Spectacle and terminal screws need a fine slotted driver, here one of five blades folding into a channel handle.

- Tip: ISO 2380, 0.4 × 2 mm.
- Datum: rivet axis, x toward the handle's end, y toward its floor. Rivet 3.95 mm; 2.01 mm between washers; opens 4° from x toward y.
- Spring leaf: 1.5 mm thick, rooted at x −21, underside y 4.4. End centre (2.0, 6.5) with the driver open; lower corner (2.0, 5.4) with it folded.
- Lock bar: y 2.3 to 4.3. An 8° underside passes through (−4.3, 2.67) when locked; the nose withdraws to x −5.8. Closing moment 5 N m.
- Folded rest: a ledge through (−21, 3.4) rising 2°, free near x −13.
- The adjacent folded blade's back stands 6.6 mm from the axis; a nail must get past it.
- Folded reach: 62 mm at most.
- Pocket damp; 150,000 a year.

The tip sets the hardness and the grinding. The driver is blanked from 420, hardened to 52 HRC and ground to 2 mm. Two 9° bevels then thin the end to 0.4 mm over the last 5 mm, so only a short length is weak. The end is 2 mm wide.

The shaft lies on the back side of the rivet axis, so it cannot reach the ledge itself. A leg 2.4 mm wide comes down to it near x −13.

The driver folds through only 175.5°. At the nail nick, 28 mm out, the missing 4.5° lifts it 2.2 mm, and its middle stands 7.0 mm from the axis against the neighbour's 6.6 mm.

A 6 mm rim carries the leaf through the swing. A flat with a shoulder stops the open driver, a 42° ramp holds the folded one, and an 8° notch takes the locking wedge.

The model, in CadQuery:

```python
"""Small driver, drawn open: x from the rivet axis to the tip, y toward the back, z from mid-thickness.

In the handle, the open driver's x lies 4 degrees from the datum's x toward its y.
"""

import cadquery as cq
from math import cos, dist, radians, sin, tan

WALL = 1.2
PIVOT = (10.1, 92)
CROWN_R, CROWN_Y, CROWN_GAP = 120, 45.5, 0.02  # the handle's floor is arched, and its crown meets that of the tool's other handle; the arc's centre and PIVOT are given in the handle's own frame, not from the rivet
LEAN = 4
CROWN_X = CROWN_R + CROWN_GAP
BORE = 4
FLOOR = CROWN_R - WALL - (CROWN_X - PIVOT[0]) * cos(radians(LEAN)) - (PIVOT[1] - CROWN_Y) * sin(radians(LEAN))
FLOOR_END = -22


def polar(start, length, angle):
    return start[0] + length * cos(radians(angle)), start[1] + length * sin(radians(angle))


TANG_R, TANG_FLAT, SHOULDER, BACK = 6, 5.5, 2.43, 6.7
COMB_T = 1.5
LEAF_ROOT = -21
LEAF_L = 23
LEAF_Y = FLOOR - COMB_T
ON_RAMP, RAMP, RAMP_FOOT = 2.5, 42, 0.16  # closed, the leaf's tip presses on a ramp and holds the implement in
STUD_X = -33.5
BAR_T, BAR_W, BAR_Y, WEDGE, WEDGE_L = 2, 4.5, 3.3, 8, 2.6  # its nose is a self-locking wedge
BAR_LOW, BAR_HIGH, WEDGE_RISE = BAR_Y - BAR_T / 2, BAR_Y + BAR_T / 2, WEDGE_L * tan(radians(WEDGE))
SLOT_FRONT, STROKE, TAKE_UP = -3.2, 2.6, 1.1  # the wedge is tight TAKE_UP short of the slot's end, and follows play and wear
SLOT_REAR = SLOT_FRONT - STROKE - BAR_W
FLANK = (SLOT_FRONT - TAKE_UP, BAR_LOW + WEDGE_RISE)
NOTCH_END = polar(FLANK, TAKE_UP + 0.3, WEDGE)
NOTCH = [(*NOTCH_END, 0.3), (NOTCH_END[0], BAR_HIGH + 0.2, 0.3), (-7, BAR_HIGH + 0.2), polar(FLANK, -2, WEDGE)]
KEEPER_T = 1
PRONG_ANGLE = 2
REST = (LEAF_ROOT, LEAF_Y - KEEPER_T)
LEAF_TIP = polar(polar((LEAF_ROOT, FLOOR - COMB_T / 2), LEAF_L, ON_RAMP), COMB_T / 2, ON_RAMP - 90)
FOOT, EAR = polar(LEAF_TIP, -RAMP_FOOT, RAMP), SLOT_FRONT + 0.1
RELIEF = [polar(LEAF_TIP, 3, RAMP), FOOT, (EAR, FOOT[1] + (EAR - FOOT[0]) * tan(radians(ON_RAMP)), 0.6), (EAR, BAR_LOW - 0.4, 0.5), (SLOT_REAR - 0.2, BAR_LOW - 0.4, 0.5)]
ON_KEEPER = [*RELIEF, (*polar(REST, SLOT_REAR - 0.2 - REST[0], PRONG_ANGLE), 0.5), REST, (FLOOR_END, LEAF_Y), (STUD_X, LEAF_Y), (STUD_X, 8)]
THICK = 2
SWING = 175.5  # short of 180, so that a nail reaches the nick of the closed driver
OUTLINE = [(26, 6.8, 100), (44.6, 3.6), (44.6, 1.6), (38, 1.1, 30), (13.4, 1.5, 3), (13.6, -5.7, 1.1), (11.2, -5.7, 1.1), (9.8, -1, 1.5), (6.3, -1, 1)]
TIP_X = 44.6
BEVELS = [(s * 0.2, s * 9) for s in (1, -1)]  # ISO 2380 tip, 0.4 x 2
NICK = ((21, 5.3), (35.5, 4.3))  # from, to
NICK_DEPTH = 0.7


def outline(corners):
    """A plate bounded by a line through corners, each rounded by its radius."""
    points = [cq.Vector(*c[:2]) for c in corners]
    line = cq.Workplane("XY", origin=(0, 0, -THICK / 2))
    for i, (corner, point) in enumerate(zip(corners, points)):
        r = corner[2] if len(corner) > 2 else 0
        back = (points[i - 1] - point).normalized()
        ahead = (points[(i + 1) % len(points)] - point).normalized()
        half = back.getAngle(ahead) / 2
        start = point + back * (r / tan(half))
        line = line.lineTo(start.x, start.y) if i else line.moveTo(start.x, start.y)
        if r:
            middle = point + (back + ahead).normalized() * (r / sin(half) - r)
            end = point + ahead * (r / tan(half))
            line = line.threePointArc(middle.toTuple(), end.toTuple())
    return line.close().extrude(THICK)


def bevel(z, angle):
    """What the wheel takes off along the tip."""
    face = (THICK / 2 + 0.05) * (1 if angle > 0 else -1)
    slope = tan(radians(angle))
    return (
        cq.Workplane("XZ", origin=(TIP_X, 0, 0))
        .polyline([(0.02, z - 0.02 * slope), (-(face - z) / slope, face), (0.3, face), (0.3, z - 0.02 * slope)])
        .close()
        .extrude(-7)
    )


def nick():
    """The nail nick: a vee that dips into the face along an arc."""
    a, b = cq.Vector(*NICK[0]), cq.Vector(*NICK[1])
    r = dist(*NICK) ** 2 / 8 / NICK_DEPTH + NICK_DEPTH / 2
    up = cq.Vector(0, 0, 1)
    center = (a + b) * 0.5 + up * (THICK / 2 + r - NICK_DEPTH)
    return (
        cq.Workplane(cq.Plane(origin=center, xDir=up.cross(b - a), normal=b - a))
        .polyline([(0, r), (-1, r - 1), (1, r - 1)])
        .close()
        .revolve(360, (0, 0, 0), (1, 0, 0))
    )


# the common tang: cam rim, flat and shoulder for the open stop, lock notch, and ramp for the closed one
blank = cq.Workplane("XY", origin=(0, 0, -THICK / 2))
flat = blank.center(0, TANG_FLAT + 1).rect(2 * TANG_R, 2).extrude(THICK)
tool = (
    cq.Workplane("XY", origin=(0, 0, -THICK / 2))
    .circle(TANG_R)
    .extrude(THICK)
    .cut(flat.rotate((0, 0, 0), (0, 0, 1), -LEAN))
    .union(outline([(SHOULDER, 0), (SHOULDER, BACK), *OUTLINE, (TANG_R - 1, -3)]))
    .cut(outline(NOTCH).rotate((0, 0, 0), (0, 0, 1), -LEAN))
    .cut(outline(ON_KEEPER).rotate((0, 0, 0), (0, 0, 1), SWING - LEAN))
    .cut(cq.Workplane("XY", origin=(0, 0, -THICK / 2)).circle(BORE / 2).extrude(THICK))
)

for z, angle in BEVELS:
    tool = tool.cut(bevel(z, angle))

result = tool.cut(nick())
```
